The first fret of a ukulele stops the string 21.6 mm from the nut when a finger presses behind it. It sits in a wooden fingerboard, in a slot 0.6 mm wide and 1.6 mm deep; with the slot's centre at the board's face as datum, the wood reaches 16.5 mm to each side. Beyond it a plastic binding, 1.5 mm thick, closes the slot, and the binding's outer top edge is broken by 0.3 mm. Open strings pass 1.28 mm above the board here and must clear the fret by 0.4 to 0.9 mm. Strings and fingertips rub it constantly, the hand slides past its ends, and it must not work loose. One per instrument, 2,000 a year.

Stock nickel silver fret wire does this job: it resists wear and sweat, and needs work only at its ends. The crown is 1.6 mm wide and 0.7 mm high, which leaves the open strings 0.58 mm.

The 0.55 mm tang slides into the slot. Its barbs are 0.7 mm across, so they bite 0.05 mm into each wall, and their lower flanks taper to lead them in. At 1.4 mm deep, the tang stays 0.2 mm off the slot's floor, and the crown seats on the wood.

The crown is 35.4 mm long, running over the binding up to its broken edge. The tang is cut back to 32.4 mm and stops 0.3 mm short of the binding at each end, so it can't push it off. The crown's ends lean in 30 degrees, for the hand.

CAD program (FreeCAD, mm):

```python
"""Fret 1."""

import math
import FreeCAD as App
import Part
from FreeCAD import Vector

SCALE, BODY_FRET = 384.2, 14
NUT_W = 35
JOIN_W = 44.5
BOARD_BINDING_T = 1.5
CROWN_W, CROWN_H, FRET_BEVEL = 1.6, 0.7, 30
TANG_W = 0.55
TANG_H = 1.4
BARB_W, BARB_Z, BARB_H = 0.7, -0.5, 0.6  # the tang's rows of barbs are drawn as ribs, as far as they bite into the wood
EDGE = 0.3  # broken edges


def tan(a):
    return math.tan(math.radians(a))


def fret_y(n):
    return NUT_Y - SCALE * (1 - 2 ** (-n / 12))


def half_width(y):
    return NUT_W / 2 + (NUT_Y - y) * tan(BOARD_TAPER)


NUT_Y = SCALE * (1 - 2 ** (-BODY_FRET / 12))
BOARD_TAPER = math.degrees(math.atan((JOIN_W - NUT_W) / 2 / NUT_Y))


def fret_end(n):
    """Half the length of a fret's crown, which runs over the binding to its broken edge."""
    return half_width(fret_y(n)) - EDGE


def tang_end(n):
    """Half the length of its tang, which is cut back to clear the binding."""
    return fret_end(n) - BOARD_BINDING_T


def make_fret(n):
    end, slope = fret_end(n), CROWN_W * tan(FRET_BEVEL)
    points = [(-end - slope, -CROWN_W), (end + slope, -CROWN_W), (end - slope, CROWN_W), (-end + slope, CROWN_W)]
    outline = Part.makePolygon([Vector(x, -CROWN_W, z) for x, z in points + points[:1]])
    bevels = Part.Face(outline).extrude(Vector(0, 2 * CROWN_W, 0))

    left, right = Vector(-JOIN_W, -CROWN_W / 2, 0), Vector(-JOIN_W, CROWN_W / 2, 0)
    arc = Part.Arc(left, Vector(-JOIN_W, 0, CROWN_H), right).toShape()
    chord = Part.LineSegment(right, left).toShape()
    crown = Part.Face(Part.Wire([arc, chord])).extrude(Vector(2 * JOIN_W, 0, 0)).common(bevels)

    half = [(TANG_W / 2, 0), (TANG_W / 2, BARB_Z), (BARB_W / 2, BARB_Z), (BARB_W / 2, BARB_Z - BARB_H / 2),
            (TANG_W / 2, BARB_Z - BARB_H), (TANG_W / 2, -TANG_H)]
    points = half + [(-y, z) for y, z in half[::-1]]
    outline = Part.makePolygon([Vector(-tang_end(n), y, z) for y, z in points + points[:1]])
    tang = Part.Face(outline).extrude(Vector(2 * tang_end(n), 0, 0))
    return crown.fuse(tang).removeSplitter()


result = make_fret(1)
Part.show(result)
```
